Please design the shaft of a 400 W servo motor: 3,000 rpm, 3.8 N m peak, 3,000 a year. All stations count from its front end.

- A sun gear's shank is pressed into the front end: 8.02 mm, knurled at its start, 14 mm long, gripping over the first 9.5 mm.
- A seal lip runs on 15 mm, between 4.4 and 9.4 mm.
- Front bearing: 15 mm bore, 10.7 to 21.7 mm, held by a standard 1 mm circlip in front.
- Rotor core with its end rings: 16 mm bore, 29.7 to 77.7 mm, bonded on from behind. The core's sheets have a tongue 2.9 mm wide and 1.05 mm high.
- Rear bearing: 10 mm bore, 86.2 to 95.2 mm.
- An encoder magnet's holder, 6 mm bore, sits from 95.7 to 98.2 mm.

The bearings are pressed on by their inner rings, and the shaft must offer a face to stand on meanwhile.

Diameters that fall toward the rear let core and rear bearing go on from behind: 19 mm collar, 16 mm core seat, 13 mm step, 10 mm journal, 6 mm tail. The collar stops both the front bearing and the core. The 13 mm step stops the rear bearing, and its face is what the shaft stands on while the front end is pressed.

I take 42CrMo4, turned and milled, with the seal's track hardened and the seats ground. Both journals are 0.01 mm tight. The core seat is 0.04 mm under size, for the bond.

The seal's track is 14.95 mm, ±0.02 mm, from the front end's taper to the circlip's groove. At 15.01 mm, like the journal behind it, the front bearing would be pressed across it, 0.01 mm tight, and could score it lengthwise, which lets grease past the lip. At 14.95 mm the bearing slides over the track with at least 0.02 mm to spare, and the 15 mm seal still fits.

The front hole is 8 mm and 16 mm deep, so the shank never bottoms. The grip ends before the bearing, so the press doesn't swell its seat. The weakest ring, 14.3 mm at the circlip over the 8 mm hole, sees only about 7 MPa at peak.

The keyway is 3 mm wide and 1.2 mm deep, and runs out over the 13 mm step, so the sheets slide straight in.

The model, in build123d:

```python
"""Rotor shaft."""

import math
from build123d import *

BOND = 0.04
END_PLAY = 0.1
BEARING_TIGHT = 0.01
LEAD = 0.5
EDGE = 0.3
FRONT_BEARING = (15, 35, 11)
REAR_BEARING = (10, 30, 9)
ROTOR_CLIP = (14.3, 1, 1.1)
SEAL_TRACK_D = 14.95  # within 0.02, so that the front bearing slides over it without scoring it
WASHER_T = 0.5
OUTPUT_FACE, INPUT_FACE = 12, 8
SIDE_ROOM = WASHER_T + END_PLAY
CARRIER_Y = 22
CARRIER_T = 3
POST_H = OUTPUT_FACE + 2 * SIDE_ROOM
CAGE_T = 3
RUNNING_GAP = 0.5
CARRIER_FACE_Y = CARRIER_Y + CARRIER_T
CAGE_Y = CARRIER_FACE_Y + POST_H
FIRST_CARRIER_Y = CAGE_Y + CAGE_T + RUNNING_GAP
INPUT_GEARS_Y = FIRST_CARRIER_Y + CARRIER_T + SIDE_ROOM
SHANK_D = 8
SHANK_L = 14
FRONT_BEARING_Y = 64
REAR_BEARING_Y = 139.5
ROTOR_Y = INPUT_GEARS_Y + INPUT_FACE
ROTOR_COLLAR_D, CORE_SEAT_D, ROTOR_STEP_D, TAIL_D, TAIL_Y, TAIL_END_Y = 19, 16, 13, 6, 149, 151.5
CORE_KEY_W, CORE_KEY_DEPTH = 3, 1.2
SHEET = 0.5
SHEETS = 88
STACK_Y = 85
STACK_L = SHEET * SHEETS
BALANCE_T = 2
HIGH = (Align.CENTER, Align.CENTER, Align.MAX)


def polar(radius, angle):
    return radius * math.cos(math.radians(angle)), radius * math.sin(math.radians(angle))


def radial(radius, angle, z):
    """A place on a cylinder about z, looking outward."""
    return Location(Plane((*polar(radius, angle), z), x_dir=(0, 0, 1), z_dir=(*polar(1, angle), 0)))


def half_section(outside, inside=None):
    """Half the section of a turned piece, from its outside and its bore."""
    inside = inside or [(0, outside[0][1]), (0, outside[-1][1])]
    with BuildSketch(Plane.XZ) as section:
        with BuildLine():
            Polyline([(d / 2, z) for d, z in outside + inside[::-1]], close=True)
        make_face()
    return section.sketch


def land(d, start, end, front=0.0, back=0.0):
    """One diameter of a turned outline with its chamfers; they are negative in a bore."""
    first = [(d - 2 * front, start), (d, start + abs(front))] if front else [(d, start)]
    return first + ([(d, end - abs(back)), (d - 2 * back, end)] if back else [(d, end)])


def groove(d, start, width, surface):
    """The ring that a groove takes out of a diameter."""
    return half_section(land(max(d, surface), start, start + width), land(min(d, surface), start, start + width))


def blind_hole(d, depth):
    """A drilled hole with its point, going down from z = 0."""
    with BuildPart() as hole:
        revolve(half_section(land(d, -depth, 0), [(0, -depth - 0.3 * d), (0, 0)]), Axis.Z)
    return hole.part


BORE_CLIP_Y = FRONT_BEARING_Y + FRONT_BEARING[2]
ROTOR_COLLAR, CORE_SEAT, CORE_END = BORE_CLIP_Y - ROTOR_Y, STACK_Y - BALANCE_T - ROTOR_Y, STACK_Y + STACK_L + BALANCE_T + LEAD - ROTOR_Y
ROTOR_L, REAR_JOURNAL, TAIL = TAIL_END_Y - ROTOR_Y, REAR_BEARING_Y - ROTOR_Y, TAIL_Y - ROTOR_Y
TRACK_END = FRONT_BEARING_Y - ROTOR_CLIP[2] / 2 - ROTOR_Y  # the step up to the journal falls in the circlip's groove
ROTOR_OUTSIDE = ([(FRONT_BEARING[0] - 2, 0)] + land(SEAL_TRACK_D, 2.5, TRACK_END)
                 + land(FRONT_BEARING[0] + BEARING_TIGHT, TRACK_END, ROTOR_COLLAR) + land(ROTOR_COLLAR_D, ROTOR_COLLAR, CORE_SEAT)
                 + land(CORE_SEAT_D - BOND, CORE_SEAT, CORE_END, 0, LEAD) + land(ROTOR_STEP_D, CORE_END, REAR_JOURNAL)
                 + land(REAR_BEARING[0] + BEARING_TIGHT, REAR_JOURNAL, TAIL, 0, LEAD) + land(TAIL_D - BOND, TAIL, ROTOR_L, 0, EDGE))
ROTOR_GROOVE_Z, SHANK_HOLE_L = FRONT_BEARING_Y - ROTOR_CLIP[2] - ROTOR_Y, SHANK_L + 2

with BuildPart() as shaft:
    revolve(half_section(ROTOR_OUTSIDE), Axis.Z)
    revolve(groove(ROTOR_CLIP[0], ROTOR_GROOVE_Z, ROTOR_CLIP[2], ROTOR_COLLAR_D), Axis.Z, mode=Mode.SUBTRACT)
    with Locations(Rot(180, 0, 0)):
        add(blind_hole(SHANK_D, SHANK_HOLE_L), mode=Mode.SUBTRACT)
        Cone(0, SHANK_D / 2 + LEAD, SHANK_D / 2 + LEAD, align=HIGH, mode=Mode.SUBTRACT)
    with BuildSketch(Plane(radial(CORE_SEAT_D / 2 - CORE_KEY_DEPTH, 0, 0))):  # keyway for the laminations' tongues
        SlotCenterPoint(((CORE_SEAT + BALANCE_T + REAR_JOURNAL) / 2, 0), (REAR_JOURNAL, 0), CORE_KEY_W)
    extrude(amount=CORE_KEY_W, mode=Mode.SUBTRACT)

result = shaft.part
```
